Down the middle of a robot's locker cabinet runs a channel for latches and cables. This part is the channel's left wall, and the inner wall of the left lockers.

Sideways sizes are from the cabinet's middle, depths from its front edge, heights from the ground.
- Its locker face lies at 21.5. Shelf flanges, 18 high, meet it below 690 and 897, each bringing up to 50 N when a parcel stands against this wall. Each is held by two 3.2 rivets, 11 below the shelf's top, 56.5 and 336.5 deep.
- Cabinet floor top at 447, ceiling underside at 1,040, depth 393. Floor and ceiling each take two 3.2 rivets from this wall, 10.5 from the middle, 66 and 251 deep.
- Three latches, 60 high and 90 deep, fill the space from 2 to 20, centred at 560, 784 and 960. Each is held by two M4 screws, 47 deep and 20 above and below its centre.
- A faulty latch must come out to the front with its plug.
- The opposite wall mirrors this one; neither may touch the other.
- Users must not reach the cables. 300 a year.

One sheet of 1.5 mm aluminium, laser cut and bent, can be wall, front cover and feet at once. The load is shelf ends, and a user's tug on a locked door, which the latch passes to its two screws. Even 300 N there is only 25 MPa on the edges of their holes, against a yield near 190, so the bends are there for stiffness and for closing the channel.

A flange on the front edge turns into the channel and stops 1 mm short of the cabinet's middle. With its mirrored partner that leaves a 2 mm slit, too narrow for fingers. An unbroken flange would lock the latches in, so I interrupt it for 62 mm at each one, and a 60 mm latch slides straight out.

At top and bottom, two tabs 70 long turn the same way, on to the ceiling and the floor. Turned outward they would lie in the lockers, under the parcels. The latches' screw holes are 5.0 for M4, so a latch can be shifted a little to meet its door.

The model, in build123d:

```python
"""Left divider, on the -x side. The cabinet's middle is x = 0 and the ground z = 0; the front edge, from which depths count, lies at y = -201."""

from build123d import *

LINER = 1.52
BRACKET = 2.28
PLATE = 3.04
BEND_RADIUS = {LINER: 1.6, BRACKET: 2.5, PLATE: 4}
SKIN = 3
CLEAR = {3: 3.4, 4: 4.5, 5: 5.5, 6: 6.6, 8: 9}
RIVET_D = 3.2
RIVET_PLAY = 0.1
CABINET_X = 300
SEAMS = (437, 680, 887, 1069)
WALL_GAP = 12
WALL_OUT = CABINET_X - SKIN - WALL_GAP
FRONT_Y, BACK_Y, CHANNEL_X = -201, 192, 20
DIVIDER_X = CHANNEL_X + LINER
RIVET_DROP = 11
RIVET_PITCH = 140
LOCKER_Y = (FRONT_Y + BACK_Y) / 2
LOCKER_FLOOR_Z, *SHELF_ZS = (seam + 10 for seam in SEAMS[:3])
CEILING_Z = 1040
DIVIDER_TABS = (-135, 50)
LATCH_ZS = (560, 784, 960)
LATCH_H = 60
LATCH_X = 11
LATCH_Y = FRONT_Y + 2
UP = (0, 0, 1)
DOWN = (0, 0, -1)
FORE = (-1, 0, 0)
AFT = (1, 0, 0)
NEAR = (0, -1, 0)
BOTH = (-1, 1)


def facing(point, way):
    """A place at point whose z looks along way and whose x lies level."""
    level = Vector(UP).cross(Vector(way))
    return Plane(point, level if level.length > 0.01 else AFT, way).location


def holes(places, d, reach=8):
    with Locations(*places):
        Cylinder(d / 2, 2 * reach, mode=Mode.SUBTRACT)


def block(x0, x1, y0, y1, z0, z1, mode=Mode.ADD):
    with Locations(((x0 + x1) / 2, (y0 + y1) / 2, (z0 + z1) / 2)):
        Box(abs(x1 - x0), abs(y1 - y0), abs(z1 - z0), mode=mode)


def outline(corners):
    """A sketch through corners (x, y) or (x, y, radius)."""
    with BuildSketch() as sketch:
        Polygon(*(corner[:2] for corner in corners), align=None)
        for x, y, radius in (corner for corner in corners if len(corner) == 3):
            fillet(sketch.vertices().sort_by_distance((x, y, 0))[0], radius)
    return sketch.sketch


def bent_section(points, t, r=None):
    """The section of a bent sheet: one face runs through points, and the sheet lies to their left."""
    r, points = r or BEND_RADIUS[t], [Vector(point) for point in points]
    ways = [(b - a).normalized() for a, b in zip(points, points[1:])]
    lefts = [Vector(-way.Y, way.X) for way in ways]
    start, end = points[0] + lefts[0] * t, points[-1] + lefts[-1] * t
    near, far = [(points[0].X, points[0].Y)], [(start.X, start.Y)]
    for point, a, b in zip(points[1:], lefts, lefts[1:]):
        mitre, turns_left = point + (a + b) * (t / (1 + a.dot(b))), a.cross(b).Z > 0
        near.append((point.X, point.Y, r + t if turns_left else r))
        far.append((mitre.X, mitre.Y, r if turns_left else r + t))
    return outline([*near, (points[-1].X, points[-1].Y), (end.X, end.Y), *far[::-1]])


def setback(t):
    return BEND_RADIUS[t] + t


def flange(start, end, out, up, height, t):
    """Bends a flange out and up from the edge start-end of a sheet's outer face; height counts from that face."""
    along, out = Vector(end) - Vector(start), Vector(out)
    plane = Plane(start, out, out.cross(Vector(up)))
    extrude(plane * bent_section([(-1, 0), (setback(t), 0), (setback(t), height)], t), along.length, dir=along.normalized())


RIVET_YS = (LOCKER_Y - RIVET_PITCH, LOCKER_Y, LOCKER_Y + RIVET_PITCH)
SHELF_RIVETS = [facing((side * x, y, z - RIVET_DROP), (side * way, 0, 0)) for side in BOTH for x, way in ((CHANNEL_X, -1), (WALL_OUT, 1)) for z in SHELF_ZS for y in RIVET_YS[::2]]
DIVIDER_RIVETS = [facing((side * (DIVIDER_X - RIVET_DROP), y, z), way) for z, way in ((LOCKER_FLOOR_Z - LINER, DOWN), (CEILING_Z + LINER, UP)) for side in BOTH for y in DIVIDER_TABS]
DOORS = [(side, row) for side in BOTH for row in range(3)]
LATCHES = [Pos(side * LATCH_X, LATCH_Y, LATCH_ZS[row]) for side, row in DOORS]
LATCH_HOLES = [Pos(0, 45, z) for z in (-20, 20)]
LATCH_SCREWS = [latch * hole * facing((side * (DIVIDER_X - LATCH_X), 0, 0), (side, 0, 0)) for latch, (side, _) in zip(LATCHES, DOORS) for hole in LATCH_HOLES]


def rivet_holes(places, d=RIVET_D):
    holes(places, d + RIVET_PLAY, 7)


def make_right_divider():
    """One wall of the latch channel; its front flange is broken at each latch, which comes out that way with its plug."""
    front, low, high = FRONT_Y + setback(LINER), LOCKER_FLOOR_Z + setback(LINER), CEILING_Z - setback(LINER)
    breaks = [low + 0.5, *(z + side * (LATCH_H / 2 + 1) for z in LATCH_ZS for side in BOTH), high - 0.5]
    with BuildPart() as divider:
        block(CHANNEL_X, DIVIDER_X, front, BACK_Y, low, high)
        for z0, z1 in zip(breaks[::2], breaks[1::2]):
            flange((DIVIDER_X, front, z0), (DIVIDER_X, front, z1), NEAR, FORE, DIVIDER_X - 1, LINER)
        for z, out in ((low, DOWN), (high, UP)):
            for y in DIVIDER_TABS:
                flange((DIVIDER_X, y - 35, z), (DIVIDER_X, y + 35, z), out, FORE, DIVIDER_X - 1, LINER)
        rivet_holes(SHELF_RIVETS + DIVIDER_RIVETS)
        holes(LATCH_SCREWS, CLEAR[4] + 0.5)
    return divider.part


with BuildPart() as divider:
    add(make_right_divider())
    mirror(about=Plane.YZ, mode=Mode.REPLACE)

result = divider.part
```
